Needed: the fixed axle on which a small turret pans without end, with its wiring passing up the middle. Heights are from the top of the deck it stands on.

1. The deck is 2 mm thick with a 24.2 mm hole. A slip ring lies flat against its underside and is held by the same three M3 screws, on a 35 mm circle with the first at 0°. They come from below and reach 5 mm above the deck.
2. A ball bearing, 40 x 52 x 7 mm, sits with its lower face at height 8. Only its inner ring, up to 43 mm across, may be touched.
3. A flat ring, 43 mm across, clamps the bearing from above with six M3 x 8 screws on a 33 mm circle, the first at 30°. It is 2 mm thick.
4. The turning hose and its tie sweep 17.7 mm.
5. Tipping moment: 17 N·m, from any side.
6. Quantity: 200 a year.

The post is turned from 6061 bar, because the bearing's seat and shoulder must run true and come from one chucking. The seat is 39.98 mm, so the bearing slides on by hand. It ends 0.1 mm below the bearing's top face, so the clamp ring presses on the bearing and not on the post.

A shoulder 43 mm across carries the inner ring and clears the outer one. It continues down as the foot. A 24 mm spigot, 1.5 mm long, centres the post in the deck and stops short of the slip ring.

Tipping sets the foot's screws, not the section: with the foot pivoting on its edge, the worst M3 screw sees about 360 N. The threads below are 6.5 mm deep and those above 8 mm. The drilled holes overlap in height, but the 30° offset keeps them apart.

The 20 mm bore leaves just over 1 mm round the turning hose and tie.

The part in FreeCAD (millimetres):

```python
"""Pan post. Hollow stub axle of the pan joint"""

import FreeCAD as App
import Part
from FreeCAD import Vector
from math import cos, radians, sin

SHEET = 2
LEAD_IN = 0.5
SEAT_PLAY = 0.02
CLAMP_GAP = 0.1
SHELL_TOP = 60
DECK_TOP = SHELL_TOP + SHEET
PAN_BORE = 40
PAN_W = 7
PAN_Z = 70
PAN_INNER_LIP = 43
POST_BORE = 20
POST_SPIGOT = 24
SLIP_R = 17.5
CLAMP_R = 16.5


def circle_of(radius, count, start=0):
    return [(radius * cos(radians(start + 360 * k / count)), radius * sin(radians(start + 360 * k / count))) for k in range(count)]


def spin_profile(points):
    """Revolves a half section, given as (diameter, z), about z."""
    half = [Vector(d / 2, 0, z) for d, z in points]
    face = Part.Face(Part.makePolygon(half + half[:1]))
    return face.revolve(Vector(0, 0, 0), Vector(0, 0, 1), 360)


def blind_thread(depth, d=3, core=2.5):
    """The room of a blind tapped hole below z = 0: thread, run-out and drill point."""
    return spin_profile([(0, 0), (d, 0), (d, -depth), (core, -depth), (core, -depth - 1.5), (0, -depth - 1.5 - 0.3 * core)])


POST_SHOULDER = PAN_Z - DECK_TOP
POST_TOP = POST_SHOULDER + PAN_W - CLAMP_GAP  # the clamp ring bears on the bearing, not on the post
POST_SEAT, POST_FOOT = PAN_BORE - SEAT_PLAY, -1.5
CLAMP_SCREWS = circle_of(CLAMP_R, 6, 30)

post = spin_profile([(POST_BORE, POST_FOOT), (POST_SPIGOT - 2 * LEAD_IN, POST_FOOT), (POST_SPIGOT, POST_FOOT + LEAD_IN), (POST_SPIGOT, 0), (PAN_INNER_LIP, 0),
                     (PAN_INNER_LIP, POST_SHOULDER), (POST_SEAT, POST_SHOULDER), (POST_SEAT, POST_TOP - LEAD_IN), (POST_SEAT - 2 * LEAD_IN, POST_TOP),
                     (POST_BORE + 2 * LEAD_IN, POST_TOP), (POST_BORE, POST_TOP - LEAD_IN)])
for x, y in circle_of(SLIP_R, 3):
    hole = blind_thread(6.5)
    hole.Placement = App.Placement(Vector(x, y, 0), App.Rotation(Vector(1, 0, 0), 180))
    post = post.cut(hole)
for x, y in CLAMP_SCREWS:
    post = post.cut(blind_thread(8).translated(Vector(x, y, POST_TOP)))

result = post
Part.show(result)
```
